This piece lies on the front of the right thigh in a spring knee brace and passes the thrust of two side rods to the leg. Datum: midway between the rods at the knee; x toward the other leg, y back, z up.
- Rods: 6 mm steel. Axes pass x ±75.7, y 0, z 7, tops leaning 2° toward −x. Up each axis from there: to be held from 23 mm, 3 mm cross hole along x at 41, end at 57.5.
- Cushion behind: 132 mm wide and 55 deep at z 64; 141 and 61 at z 128; 1.2 mm fastener gap outside it. Air openings at x −41, z 95 and x 33, z 98.
- Straps, 32 × 2 mm, pull from (−81, 17, 87), (68, 10, 102) and (77, 17, 60).
- Loads: 200 N up each rod, or 190 N forward near z 0 when bent, or 140 N forward there and 140 N down each rod at full bend (135°); 450 N on the first strap, 340 N on the third; 100,000 times.
- Kneecap: front open below z 45.
- Sweat and rain. 10,000 a year.

Sockets, strap bars and a curved wall in one light piece call for injection moulding, in glass-filled nylon PA6-GF30. The wall is 3.4 mm, with pockets behind the thick shoulders to keep it even.

The rods are parallel, so both sockets can be cored in one direction. Each is a 6.1 mm bore about 34 mm deep. The rod's chamfered end seats in the cone at its floor, which takes the 200 N, and the depth takes the forward load. A cross pin, in a hole drilled in a jig, keeps it there and takes the 140 N down the rod: 12 mm long, it bears on about 6 × 3 mm of nylon, at 8 MPa.

The first and third strap bars are 10 mm deep, the second 6. Taken as a simple beam over its 35.5 mm slot, the first sees about 33 MPa at 450 N. The sharp corners at that lug's roots would be the weak place, so gussets 4 mm thick run into the shell, 10 mm long above and 28 below.

Two windows of 27 × 23.5 mm meet the cushion's openings. A raised oval frame sits between them.

CAD program (build123d, mm):

```python
"""Right thigh shell.

A strut is a side rod with the spring sleeve below it, to which the rod is hinged near z = 0.
Names and rows marked calf, and LUG_POCKETS, belong to the brace's lower shell and don't shape this piece.
"""

import math
from bisect import bisect
from functools import cache
from build123d import *

STRUTS = {"inner": (74, 14), "outer": (-76, 2.5)}  # where the sleeve's axis crosses z = 0, and its lean
KINK = 7  # height at which a rod's axis crosses its sleeve's
ROLL = 2  # the thigh shell leans outward by this, with its windows and sockets, and lies so in its mould
CALF_TOOL_TILT = sum(lean for _, lean in STRUTS.values()) / 2  # the calf shell lies in its mould so that both sockets' cores draw one way
THIGH = ((20, -56, 62, 50), (34, -63, 68, 54), (48, -69.5, 69, 57), (64, -73, 68, 60), (84, -78.5, 66.5, 62),
         (106, -81, 66, 64), (128, -83.5, 66.5, 66), (158, -90, 69, 69))
CALF = ((-176, -80, 38, 47), (-150, -76, 32, 48), (-124, -75.5, 33, 49), (-102, -75, 35, 53), (-86, -72.5, 36, 56),
        (-66, -71.5, 40, 57), (-36, -72.5, 47, 57))
CREST = 0.15  # how much an arch is more pointed than an ellipse; it gives the flanks their draft
WALL = 3.4
FLANK = 0.8  # the calf shell's wall grows by this toward its sides, where the elbows bend it
DRAFT = 1.2
EDGE_R = 1.6
WINDOW_EDGE_R = 1
BEAD_R = 2.5
THIGH_TOP = ((-94, 125.5), (-70, 132.5), (-46, 136), (-5, 138.5), (32, 137.5), (54, 134), (90, 123))
THIGH_BOTTOM = ((-94, 65), (-80, 65.5), (-70, 63.5), (-57, 55.5), (-34, 52), (-19, 53.5), (-6, 55), (6, 53), (18, 52), (31, 53),
                (42, 57.5), (53, 64), (62, 66.5), (76, 66), (90, 64))
THIGH_RIM = (3.6, 0.7)  # height, and how far it stands proud
THIGH_WINDOWS = (-4, 96.5, ROLL, 74, 27, 23.5, 9)  # middle x and z, roll, spacing, width, height, corner
BADGE = (38, 22.5, 1.4, 0.45)  # oval frame between the thigh windows: width, height, its ridge's width and height
THIGH_BEAD = ((-82.3, 126.5), (-79, 80))
SOCKET_MOUTH = 23  # this and all other stations of a rod lie above the kink
SOCKET_STRAIGHT = 47
SOCKET_R = (6.5, 7)  # at those two
SOCKET_EDGE_R = 1.6
SOCKETS = {"inner": ((73.7, 62, 7.3, 7.6), (72.6, 70, 7.3, 8), (70.3, 78, 6.3, 5.2), (68.8, 86, 4.8, 2.7), (67.8, 98, 3.6, 2.5), (67, 112, 2.9, 2.5), (66.3, 128, 2.1, 2.1)),
           "outer": ((-77.4, 62, 7, 7.2), (-76.9, 70, 6.5, 6.8), (-76.5, 78, 5, 3.8), (-76, 86, 2, 1.8))}
SHOULDERS = ((-68.5, 64, 15, 22, (-47, -35, 55)), (64, 65, 15.5, 19, (39, -35, 64)))
SHOULDER_BLEND = 6
SHOULDER_POCKETS = ((70.4, 72.1, 3.3, 5.2, (73, -10, 71), 41), (69, 79, 2.3, 1.7, (66.8, -8.8, 78.2), 0),
                    (-75.8, 71.5, 2.3, 5.3, (-75, -12, 74.2), 3))  # they leave the wall whole where the sockets load it
UNDER_POCKETS = ((66.6, -15.2, 9, 2.2, (66.9, -75.6, -12.6), 55), (-67, -16.1, 10, 2.2, (-68.7, -75.3, -15), -57))  # drawn like those, then turned to open downward
UNDER_MOUTH = 54
CALF_POCKETS = ((42.5, -85.2, 14.5, 4.5, (35.5, -8.5, -86), 15), (46.8, -77.8, 1.8, 4.1, (47, -5, -78), 0), (32, -87.7, 8.3, 6.2, (29, -15.4, -86.2), 9),
                (-72.4, -88.4, 6, 7, (-74.7, -7.8, -83.5), 28), (-69, -92, 4, 16, (-71.3, -10, -95.5), 8),
                (-80, -157.5, 6, 2, (-79.5, -3.5, -156), 63))
LUG_POCKETS = ((-70, -150, 5.5, 4.5, (-72.5, -4, -150.5), 0), (35.5, -147, 14, 3.5, (36.5, -5.5, -147.5), -33))  # in the feet's roots, beside the lugs
POCKET_START = 10  # y of a pocket's oval
LUG_POCKET_START = 15  # behind the lugs, so that the core draws past them
CALF_LINED = ((-176, -82, 44, 47), (-162, -78.5, 38, 47.5), *CALF[1:])
CALF_SPLAY = 24  # the liner's inner end opens toward the calf by this much over 30 degrees
BRANCH = (4.5, 7.5)  # the lower thigh strap is sewn inside the upper one's folded end: how far inside it runs there, and behind the leg
LUG = 4.4  # thickness at the root
SLOT = 4.2
SLOT_PLAY = 3.5
BARS = {"thigh outer": (-80.8, 16.7, -4, 10, 6.5), "thigh upper": (68, 10.2, -4, 6, 3.5), "thigh lower": (77, 16.7, 0, 10, 3.5),
        "calf outer": (-76, 10.7, 0, 7, 3.5), "calf inner": (35.5, 10.7, 0, 7, 3.5)}
GUSSETS = ((-81.4, 1.6, 110.4, -4, 1, 10), (-78.9, 6, 62.5, -4, -1, 28))
GUSSET = (4, 9, 2)  # thickness, height, and how far it reaches into the lug
THIGH_BACK = (-5, -58, 115)  # the arc behind the leg with the strap pulled snug: centre and radius
CALF_BACK = (-15, -20, 75)
THIGH_CORNER = (-80, 35, 13)
LOWER_BACK = (*THIGH_BACK[:2], THIGH_BACK[2] - BRANCH[1])
STRAPS = {"upper": dict(width=32, level=(95, 6), sewn="thigh outer", hooked="thigh upper", arcs=(THIGH_CORNER, THIGH_BACK, (65, 30, 15)), short=0),
          "lower": dict(width=32, level=(63, -2.5), sewn="thigh outer", hooked="thigh lower",
                        arcs=((*THIGH_CORNER[:2], THIGH_CORNER[2] - BRANCH[0]), LOWER_BACK, (74.5, 34.5, 11)), short=22),
          "calf": dict(width=35, level=(-122.5, 3.5), sewn="calf outer", hooked="calf inner", arcs=((-73, 29, 15), CALF_BACK, (42.5, 30, 15)), short=0)}
EDGE_BREAK = 0.3
ROD_D = 6
ROD_SEAT = 6.1
ROD_TOP = 57.5  # it stands on the floor of its socket
ROD_PIN = 41
DRILL_ANGLE = 118
LEAD = 0.4
CROSS_PIN_D = 3  # ISO 8752
PIN_HOLE = 20  # it runs through, so that a punch drives the pin out and frees the rod
DOWN = (Align.CENTER, Align.CENTER, Align.MAX)
UP = (Align.CENTER, Align.CENTER, Align.MIN)


def steps(start, end, parts):
    return [start + (end - start) * k / parts for k in range(parts + 1)]


def flow(rows, at):
    """A table's values between its rows, on a curve that never overshoots them."""
    k = min(max(bisect([row[0] for row in rows], at) - 1, 0), len(rows) - 2)
    span = rows[k + 1][0] - rows[k][0]
    t, values = (at - rows[k][0]) / span, []
    for i in range(1, len(rows[0])):
        rates = [(rows[j + 1][i] - rows[j][i]) / (rows[j + 1][0] - rows[j][0]) for j in (max(k - 1, 0), k, min(k + 1, len(rows) - 2))]
        p, q = (2 * a * b / (a + b) * span if a * b > 0 else 0 for a, b in zip(rates, rates[1:]))
        values.append((1 + 2 * t) * (1 - t) ** 2 * rows[k][i] + t * (1 - t) ** 2 * p + t * t * (3 - 2 * t) * rows[k + 1][i] + t * t * (t - 1) * q)
    return values


def ring(points):
    """A smooth closed curve; all rings of one loft run in step."""
    return Wire([Edge.make_spline(points, periodic=True, parameters=list(range(len(points) + 1)))])


def skin(cuff, angle, z, inset=0):
    """The point of a cuff at an angle from the front and a height, inset from the shell's outer face."""
    outer, inner, depth = flow(cuff, z)
    calf = cuff in (CALF, CALF_LINED)
    if calf and inset:
        inset += FLANK * math.sin(math.radians(angle)) ** 2

    def arch(a):
        splay = CALF_SPLAY * (max(a - 90, 0) / 30) ** 2 if calf else 0
        s, c = math.sin(math.radians(a)), math.cos(math.radians(a))
        return Vector((outer + inner) / 2 + (inner - outer) / 2 * s * (1 - CREST * c) + splay, -depth * c, z)

    return arch(angle) + Vector(0, 0, 1).cross(arch(angle + 0.5) - arch(angle - 0.5)).normalized() * inset


@cache
def limb_body(cuff, inset=0, angles=(-100, 100), back=30):
    """What a cuff wraps, from the inset inward and open to the back: flanks that widen with the draft."""
    wires = []
    for z in steps(cuff[0][0], cuff[-1][0], 14):
        points = [skin(cuff, a, z, inset) for a in steps(*angles, 20)]
        rear = [Vector(p.X + way * (back - p.Y) * math.tan(math.radians(DRAFT)), back, z) for p, way in ((points[-1], 1), (points[0], -1))]
        corners = [points[-1], *rear, points[0]]
        wires.append(Wire([Edge.make_spline(points, parameters=list(range(len(points)))), *map(Edge.make_line, corners, corners[1:])]))
    return Solid.make_loft(wires)


@cache
def front_body(cuff, proud=0):
    with BuildPart() as part:
        add(limb_body(cuff, -proud))
        split(bisect_by=Plane.XZ)
    return part.part


def between(top, bottom):
    """All that lies between an upper and a lower edge before the struts, drafted toward the front."""
    with BuildPart() as part:
        for y in (1, -80):
            slope = -(y + 50) * math.tan(math.radians(DRAFT))
            with BuildSketch(Plane.XZ.offset(-y)):
                with BuildLine():
                    upper = Spline([(x, z - slope) for x, z in top])
                    lower = Spline([(x, z + slope) for x, z in bottom])
                    Line(upper @ 0, lower @ 0)
                    Line(upper @ 1, lower @ 1)
                make_face()
        loft()
    return part.part


def dome(x, z, half_width, half_height, tip, slant=0, start=0, fullness=1.45):
    """A blister that rises from an oval at y = start and draws in to its tip."""
    tip_x, tip_y, tip_z = tip
    oval = [Vector(x, z) + Vector(half_width * math.cos(a), half_height * math.sin(a)).rotate(Axis.Z, slant) for a in steps(0, math.tau, 8)[:-1]]
    rings = []
    for turn in steps(0, math.acos(0.12 ** (1 / fullness)), 8):
        size, y = math.cos(turn) ** fullness, start + (tip_y - start) * math.sin(turn)
        rings.append(ring([(tip_x + (u - tip_x) * size, y, tip_z + (v - tip_z) * size) for u, v, _ in oval]))
    return Solid.make_loft(rings)


def hollows(cuff):
    """What the mould's core takes out of a shell: the leg's room, and pockets that keep the walls even."""
    groups = {POCKET_START: SHOULDER_POCKETS} if cuff is THIGH else {POCKET_START: CALF_POCKETS, LUG_POCKET_START: LUG_POCKETS}
    return [limb_body(cuff, WALL, (-94, 94)), *(dome(*pocket, start=start, fullness=0.7) for start, pockets in groups.items() for pocket in pockets)]


def under_pocket(row):
    """A pocket under a shoulder, before its socket."""
    return Rot(0, -ROLL, 0) * Rot(-90, 0, 0) * dome(*row, start=-UNDER_MOUTH, fullness=0.7)


def horn(rows, heading, sections=15):
    """A round limb in the struts' plane that deepens to the front as it runs into the shell."""
    run = [0]
    for a, b in zip(rows, rows[1:]):
        run.append(run[-1] + math.dist(a[:2], b[:2]))
    path = Edge.make_spline([(x, 0, z) for x, z, *_ in rows], parameters=run)
    sizes = [(s / run[-1], *row[2:]) for s, row in zip(run, rows)]
    rings = []
    for t in steps(0, 1, sections):
        half, front = flow(sizes, t)
        back = min(half, front)
        across = (path % t if t else Vector(heading)).cross(Vector(0, 1, 0)).normalized()
        turns = [math.radians(a) for a in range(0, 360, 20)]
        rings.append(ring([path @ t + across * half * math.sin(a) + Vector(0, back * math.cos(a) - (front - back) * max(-math.cos(a), 0) ** 1.5, 0) for a in turns]))
    return Solid.make_loft(rings)


def bead(start, end):
    """The round rib that stiffens a shell's edge before a strap slot."""
    a, b = (Vector(x, 0, z) for x, z in (start, end))
    with BuildPart() as part:
        with Locations(Plane(a, x_dir=(0, 1, 0), z_dir=b - a)):
            Cylinder(BEAD_R, (b - a).length, align=UP)
        fillet(part.edges().filter_by(GeomType.CIRCLE), BEAD_R - 0.5)
    return part.part


def window_places(windows):
    x, z, roll, spacing, *_ = windows
    return [Pos(x, z) * Rot(0, 0, roll) * Pos(way * spacing / 2, 0) for way in (-1, 1)]


def window_cutter(windows, draft=DRAFT, true_at=50):
    """Both windows, drafted toward the front, and of their listed size this far before the struts."""
    width, height, corner = windows[4:]
    with BuildPart() as part:
        with BuildSketch(Plane.XZ.offset(70)):
            with Locations(*window_places(windows)):
                grow = (70 - true_at) * math.tan(math.radians(draft))
                RectangleRounded(width + 2 * grow, height + 2 * grow, corner + grow)
        extrude(amount=-55, taper=draft)
    return part.part


def rod_place(name):
    """A thigh socket's frame: z up its rod, the origin in the kink."""
    x, lean = STRUTS[name]
    return Pos(x + KINK * math.tan(math.radians(lean)), 0, KINK) * Rot(0, -ROLL, 0)


def level(strap, x):
    z, slope = STRAPS[strap]["level"]
    return z + x * math.tan(math.radians(slope))


def slot_cutter(strap, bar, reach=2 * LUG):
    """A strap slot with round ends, drafted toward the outside."""
    x, y, _, depth, _ = BARS[bar]
    way = math.copysign(1, x)
    tilt, length = CALF_TOOL_TILT if strap == "calf" else -ROLL, STRAPS[strap]["width"] + SLOT_PLAY
    start = (LUG if strap == "calf" else LUG / 2 + 0.2) + length / 2 * math.tan(math.radians(abs(tilt)))
    with BuildPart() as part:
        middle = Pos(x, y - (depth + SLOT) / 2, level(strap, x)) * Rot(0, tilt, 0)
        with BuildSketch(Plane(middle * Plane((-way * start, 0, 0), x_dir=(0, 0, 1), z_dir=(way, 0, 0)).location)):
            SlotOverall(length, SLOT - 0.2)
        extrude(amount=start + reach, taper=-1)
    return part.part


def lug(strap, bar):
    """The ear behind a shell's edge that a strap is looped through."""
    x, y, lean, depth, arm = BARS[bar]
    across = Vector(1, 0, 0).rotate(Axis.Y, lean)
    with BuildPart() as part:
        with BuildSketch(Plane((x, 0, level(strap, x)), x_dir=across, z_dir=(0, 1, 0))):
            Rectangle(LUG, STRAPS[strap]["width"] + SLOT_PLAY + 2 * arm)
        extrude(amount=y + depth / 2, taper=1)
        fillet(part.edges().group_by(Axis.Y)[-1].sort_by(SortBy.LENGTH)[:2], arm)
        fillet([e for e in part.edges() if e.center().Y > 1 and e.length > LUG], 1)
    return part.part


def gusset(x, y, z, lean, way, length):
    """It fills the corner at a lug's root, on the edge that is stretched when the knee is bent."""
    thickness, height, root = GUSSET
    radius = (length ** 2 + height ** 2) / (2 * height)
    frame = Plane((x, 0, z), x_dir=Vector(way, 0, 0).rotate(Axis.Y, lean), z_dir=(0, 1, 0))
    with BuildPart() as part:
        with BuildSketch(frame):
            with Locations((0, root)):
                Rectangle(thickness, length + root, align=(Align.CENTER, Align.MAX))
        extrude(amount=y + height, taper=1)
        with Locations(frame.location * Pos(0, -length, y + radius) * Rot(0, 90, 0)):
            Cylinder(radius + EDGE_BREAK, 2 * thickness, mode=Mode.SUBTRACT)
        fillet(part.faces().filter_by(GeomType.CYLINDER).edges().sort_by(SortBy.LENGTH)[-2:], 1)
    return part.part


THIGH_LUGS = (("upper", "thigh outer"), ("upper", "thigh upper"), ("lower", "thigh lower"))


def turned(points, place=Location()):
    """A body of revolution about z from its (radius, z) corners."""
    with BuildPart() as part:
        with BuildSketch(Plane.XZ):
            Polygon(*points, align=None)
        revolve(axis=Axis.Z)
    return part.part.moved(place)


def drill_point(diameter):
    return diameter / 2 / math.tan(math.radians(DRILL_ANGLE / 2))


def bore(diameter, depth, mouth):
    """A socket with its lead and a floor shaped like a drill's point, down the z of its mouth."""
    r = diameter / 2
    return turned([(0, 1), (r + LEAD, 1), (r + LEAD, 0), (r, -LEAD), (r, -depth), (0, -depth - drill_point(diameter))], mouth)


def rod_mouth(name):
    return rod_place(name) * Pos(0, 0, SOCKET_MOUTH) * Rot(0, 180, 0)


ROD_FLOOR = ROD_TOP - SOCKET_MOUTH - drill_point(2 * LEAD + ROD_SEAT - ROD_D)  # the rod's chamfer seats in the drill's cone


def rod_pin_place(name):
    """The middle of a thigh socket's cross pin; z points away from the leg, where it goes in."""
    return rod_place(name) * Plane((0, 0, ROD_PIN), x_dir=(0, 1, 0), z_dir=(STRUTS[name][0], 0, 0)).location


def before_struts(edges):
    return [e for e in edges if e.bounding_box().min.Y < -0.5]


def window_edges(shell):
    front = min((f for f in shell.faces() if f.inner_wires()), key=lambda f: f.bounding_box().min.Y)
    return [e for wire in front.inner_wires() for e in wire.edges()]


def pin_hole(place):
    return turned([(0, -PIN_HOLE / 2), (CROSS_PIN_D / 2, -PIN_HOLE / 2), (CROSS_PIN_D / 2, PIN_HOLE / 2), (0, PIN_HOLE / 2)], place)


def badge():
    width, height, ridge, proud = BADGE
    x, z, roll, *_ = THIGH_WINDOWS
    with BuildPart() as frame:
        with BuildSketch(Plane.XZ.offset(55)):
            with Locations(Pos(x, z) * Rot(0, 0, roll)):
                Ellipse(width / 2, height / 2)
                Ellipse(width / 2 - ridge, height / 2 - ridge, mode=Mode.SUBTRACT)
        extrude(amount=15)
        add(front_body(THIGH, proud), mode=Mode.INTERSECT)
        fillet(frame.edges().filter_by(lambda e: e.bounding_box().max.Y < -56), 0.6)
    return frame.part


def mouth_cutter():
    """Faces a socket's mouth and rounds its edge."""
    with BuildPart() as part:
        Cylinder(2 * SOCKET_R[0], 4 * SOCKET_EDGE_R)
        Cylinder(SOCKET_R[0] + 0.2, 2 * SOCKET_EDGE_R, align=DOWN, mode=Mode.SUBTRACT)
        fillet(part.edges().filter_by(GeomType.CIRCLE).group_by(Axis.Z)[1], SOCKET_EDGE_R)
    return part.part


def socket(name):
    """A rod's socket, which swells upward into its shoulder."""
    straight = [(rod_place(name) * Pos(0, 0, s)).position for s in steps(SOCKET_MOUTH - 1, SOCKET_STRAIGHT, 3)]
    with BuildPart() as part:
        add(horn([*((p.X, p.Z, r, r) for p, r in zip(straight, steps(*SOCKET_R, 3))), *SOCKETS[name]], straight[1] - straight[0], 24))
        add(rod_mouth(name) * mouth_cutter(), mode=Mode.SUBTRACT)
    return part.part


@cache
def thigh_outside():
    """The right thigh shell before it is hollowed."""
    height, proud = THIGH_RIM
    with BuildPart() as shell:
        add(front_body(THIGH))
        for shoulder in SHOULDERS:
            add(dome(*shoulder))
            fillet(before_struts(shell.edges(Select.NEW)), SHOULDER_BLEND)
        add(between([(x, z - height / 2) for x, z in THIGH_TOP], THIGH_BOTTOM), mode=Mode.INTERSECT)
        underside = max(shell.faces().filter_by(lambda f: f.normal_at().Z < -0.8), key=lambda f: f.area)
        fillet(before_struts(underside.edges()), EDGE_R)
        add(window_cutter(THIGH_WINDOWS), mode=Mode.SUBTRACT)
        fillet(window_edges(shell), WINDOW_EDGE_R)
        add(badge())
        with BuildPart() as rim:
            add(front_body(THIGH, proud))
            add(between(THIGH_TOP, [(x, z - height) for x, z in THIGH_TOP]), mode=Mode.INTERSECT)
            fillet(before_struts(rim.edges()), 1.1)
        for name in STRUTS:
            add(socket(name))
        add(bead(*THIGH_BEAD))
        for strap_name, bar in THIGH_LUGS:
            add(lug(strap_name, bar))
        for corner in GUSSETS:
            add(gusset(*corner))
    return shell.part


@cache
def make_right_thigh_shell():
    with BuildPart() as shell:
        add(thigh_outside())
        for hollow in (*hollows(THIGH), *map(under_pocket, UNDER_POCKETS)):
            add(hollow, mode=Mode.SUBTRACT)
        for strap_name, bar in THIGH_LUGS:
            add(slot_cutter(strap_name, bar), mode=Mode.SUBTRACT)
        for name in STRUTS:
            add(bore(ROD_SEAT, ROD_FLOOR, rod_mouth(name)), mode=Mode.SUBTRACT)
            add(pin_hole(rod_pin_place(name)), mode=Mode.SUBTRACT)
    return shell.part


result = make_right_thigh_shell()
```
